This is the left side of the steel box that holds the robot's batteries and electronics, and it carries the deck with the lamp tower. Datum: x runs rearward from the drive axle, z up from the base plate's top, on which the wall stands.
- Deck: underside at z = 178, M6 screws at x = −280, −80 and 50. Behind it a separate hatch lies at the same height, with M6 screws at x = 90 and 280. All are 18 mm in from the wall's outer face.
- End walls start at x = ±303 on the outside and run off at 45°. Their ends are cut square, so the inner edges reach x = ±300.85.
- Light bar outside: M3 at x = −206, 34 and 274, z = 7.3. Its lead, with a 9 mm boot, comes in at x = −181, z = 19.3.
- With the robot's outer covers off, hands must reach the electronics near x = −190, z = 119. The lid there is 216 × 102 mm, held by M3 screws 202 mm apart.

A sideways push on the tower loads the wall with 600 N down or 200 N up. 300 a year, indoors.

Laser-cut and folded 3.04 mm S235 suits a welded steel box and needs no tooling. The wall is 601 mm long and 178 mm high. It stops 2.5 mm short of each end wall's outer edge, but only 0.35 mm short of the inner edge, so it must not grow longer.

Its top folds inwards by 29 mm as a seat for the deck and the hatch. Five 8.7 mm holes in the flange take clinch nuts, because 3 mm of steel is too thin for a good M6 thread. With 200 N up on the three front screws, each pulls 67 N at 16.5 mm from the wall: about 18 N/mm² over a 40 mm width.

The service opening is 186 × 86 mm with 10 mm corners. The lid laps it by 15 mm at the ends and 8 mm above and below, and 6.5 mm of metal remains beside each lid screw. Lid and light bar screw into tapped M3 holes. A 13 mm hole lets the lead's boot through.

The part in FreeCAD (millimetres):

```python
"""Left wall."""

import math
import FreeCAD as App
import Part
from FreeCAD import Vector

CASTOR_H = 155
PAD_T = 7.94
BASE_T = 4.76
SHEET_T = 3.04
PLATE_T = 6.35
BEND_R = 3
UNDER_Z = CASTOR_H + PAD_T
BASE_Z = UNDER_Z + BASE_T
BAY_X, BAY_CORNER, BAY_FLANGE = 372, 69, 29
DECK_Z = 352
BAY_H = DECK_Z - PLATE_T - BASE_Z
DECK_SCREWS, HATCH_SCREWS = (-280, -80, 50), (90, 280)
SCREW_INSET = 18
SERVICE_AT = (-190, 287)
SERVICE_OPENING = (186, 86)
SERVICE_HOLES = (202, 0)
LIGHT_Z = 187
LIGHT_SCREW_DROP = 12
SIDE_LIGHT_L = 530
SIDE_LIGHT_X = 34
LIGHT_SCREW_END = 25
LIGHT_FEED_END = 50


def folded_wall(length):
    """The folded sheet, with its outer face on y = 0 and its flange towards +y."""
    outer_r = BEND_R + SHEET_T
    bend_z = BAY_H - outer_r

    def on_bend(radius):
        reach = radius * math.sqrt(0.5)
        return Vector(-length / 2, outer_r - reach, bend_z + reach)

    def point(y, z):
        return Vector(-length / 2, y, z)

    edges = [
        Part.LineSegment(point(0, 0), point(0, bend_z)).toShape(),
        Part.Arc(point(0, bend_z), on_bend(outer_r), point(outer_r, BAY_H)).toShape(),
        Part.LineSegment(point(outer_r, BAY_H), point(BAY_FLANGE, BAY_H)).toShape(),
        Part.LineSegment(point(BAY_FLANGE, BAY_H), point(BAY_FLANGE, BAY_H - SHEET_T)).toShape(),
        Part.LineSegment(point(BAY_FLANGE, BAY_H - SHEET_T), point(outer_r, BAY_H - SHEET_T)).toShape(),
        Part.Arc(point(outer_r, BAY_H - SHEET_T), on_bend(BEND_R), point(SHEET_T, bend_z)).toShape(),
        Part.LineSegment(point(SHEET_T, bend_z), point(SHEET_T, 0)).toShape(),
        Part.LineSegment(point(SHEET_T, 0), point(0, 0)).toShape(),
    ]
    return Part.Face(Part.Wire(edges)).extrude(Vector(length, 0, 0))


def wall_bores(d, places):
    """Bores through the upright sheet at places (x, z)."""
    return [Part.makeCylinder(d / 2, SHEET_T + 2, Vector(x, -1, z), Vector(0, 1, 0)) for x, z in places]


def side_wall():
    light_z = LIGHT_Z - BASE_Z
    service_x, service_z = SERVICE_AT[0], SERVICE_AT[1] - BASE_Z
    wall = folded_wall(2 * (BAY_X - BAY_CORNER - 2.5))

    cuts = [Part.makeCylinder(8.7 / 2, SHEET_T + 2, Vector(x, SCREW_INSET, BAY_H - SHEET_T - 1))
            for x in DECK_SCREWS + HATCH_SCREWS]  # clinch nuts
    cuts += wall_bores(3, [(SIDE_LIGHT_X + k * (SIDE_LIGHT_L / 2 - LIGHT_SCREW_END), light_z - LIGHT_SCREW_DROP)
                           for k in (-1, 0, 1)])
    cuts += wall_bores(13, [(SIDE_LIGHT_X - (SIDE_LIGHT_L / 2 - LIGHT_FEED_END), light_z)])

    # fuses, plugs and the platform's electronics are reached here
    width, height = SERVICE_OPENING
    opening = Part.makeBox(width, SHEET_T + 2, height, Vector(service_x - width / 2, -1, service_z - height / 2))
    cuts.append(opening.makeFillet(10, [e for e in opening.Edges if e.BoundBox.YLength > 1]))
    cuts += wall_bores(3, [(service_x + s * SERVICE_HOLES[0] / 2, service_z) for s in (-1, 1)])

    return wall.cut(cuts)


result = side_wall()
Part.show(result)
```
